The battery of a spraying drone rests in a hollow in the top of its plastic tank. A tray between them must spread the load and hold the straps. Positions are from the tray's middle, x across and y lengthwise.

- Pack: 174 by 238 mm, 62 N at rest and about twice that in a hard climb.
- The hollow's floor is flat and 200 mm wide, and supports the tray from below. Two closed grooves across it, 3 mm deep and 26 mm wide at the bottom, take the straps. The hollow is open at the front, toward −y.
- Four M4 threads in the tank at (±55, ±127) mm. The tank's shrinkage moves them up to 1.5 mm toward the middle.
- The same screws hold a ramped sill over each end of the tray. The sills turn down to the floor 137 mm from the middle.
- Two straps, 20 by 1.4 mm, pass under the tray at y = −76 and +44 and come up beside the pack, 89 mm from the middle.
- Spilled spray must not collect. 300 a year.

With the tank's floor under it, the tray needs little stiffness of its own, so 2 mm sheet is enough. Phenolic laminate stays flat when wet and is hard enough that the straps do not saw through it. A router cuts the outline and all the openings, with no tool to pay for at 300 a year.

The sheet is 194 by 270 mm, which leaves 3 mm at each side and 2 mm before each sill's turned-down edge.

The screw holes are slots, 8 by 5 mm, that point at the middle. As the tank shrinks, the threads move along them, and the tray stays centred.

The strap slots are 4 mm wide and 25 mm long. Their inner edges lie just inside 89 mm, so the straps rise close beside the pack. Sharp edges in this hard sheet would chafe the straps where they bend, so the slots' rims are rounded by 0.5 mm, above and below. The router does this with a rounding cutter, and the tray is turned over for the second side.

Twenty slanting slots, 11 mm wide, let spilled liquid through to the floor. But the tray lies flat on that floor, so the liquid stays until it is rinsed out: up to 32 ml in the slots, and more in the strap grooves, which have no outlet. By itself, the tray thus misses the need that spray must not collect, and no opening in it can cure that. The tank's designer is therefore asked for two channels in the floor, 8 mm wide and 15 mm to each side of the middle, where they pass under the inner end of every slot. They run from the hollow's rear end out through its open front and fall from 3 mm deep to 6 mm, so that the grooves empty into them too. The slots' inner ends are also their front ends, so what the level floor holds back runs to the channels when the drone flies nose-down.

The slots also save about 45 g. The ribs between them are 6.3 mm wide, which would be too weak for an unsupported tray but is enough here.

The model, in CadQuery:

```python
"""Battery tray."""

import math
import cadquery as cq

PACK = (174, 238, 117)  # the 14S pack that the bay takes
STRAP_Y = (-100, 20)
STRAP_X = PACK[0] / 2 + 2
STRAP_BAND = (20, 1.4)
STRAP_SLOT = 4
STRAP_EDGE = 0.5  # round the strap slots' rims, which would chafe the straps
SILL_Y = PACK[1] / 2 + 2
SILL_SCREW = 6
PACK_TRAY, PACK_TRAY_Y, PACK_TRAY_T, PACK_TRAY_SCREW = (194, 2 * (SILL_Y + 14)), -24, 2, (55, SILL_Y + SILL_SCREW)
TRAY_SLOT = (8, 5)


def four(x, y):
    return [(-x, -y), (x, -y), (x, y), (-x, y)]


tray = cq.Workplane("XY").box(*PACK_TRAY, PACK_TRAY_T, centered=(True, True, False)).edges("|Z").fillet(14)

for x, y in four(*PACK_TRAY_SCREW):
    tray = tray.cut(
        cq.Workplane("XY").center(x, y).slot2D(*TRAY_SLOT, math.degrees(math.atan2(y, x))).extrude(PACK_TRAY_T)
    )

slot_x = STRAP_X + (STRAP_SLOT - STRAP_BAND[1]) / 2  # the straps lie on the slots' inner edges
tray = tray.cut(
    cq.Workplane("XY")
    .pushPoints([(x, y - PACK_TRAY_Y) for x in (-slot_x, slot_x) for y in STRAP_Y])
    .slot2D(STRAP_BAND[0] + 1 + STRAP_SLOT, STRAP_SLOT, 90)
    .extrude(PACK_TRAY_T)
)

for side in (-1, 1):  # the inner ends lie over the channels asked for in the tank's floor
    tray = tray.cut(
        cq.Workplane("XY")
        .center(43 * side, 0)
        .rarray(1, 20, 1, 10)
        .slot2D(76, 11, 30 * side)
        .extrude(PACK_TRAY_T)
    )

# The strap slots' straight sides; the rounding runs on round their ends
tray = tray.edges("|Y").filter(lambda edge: edge.Length() < 2 * STRAP_BAND[0]).fillet(STRAP_EDGE)

result = tray
```
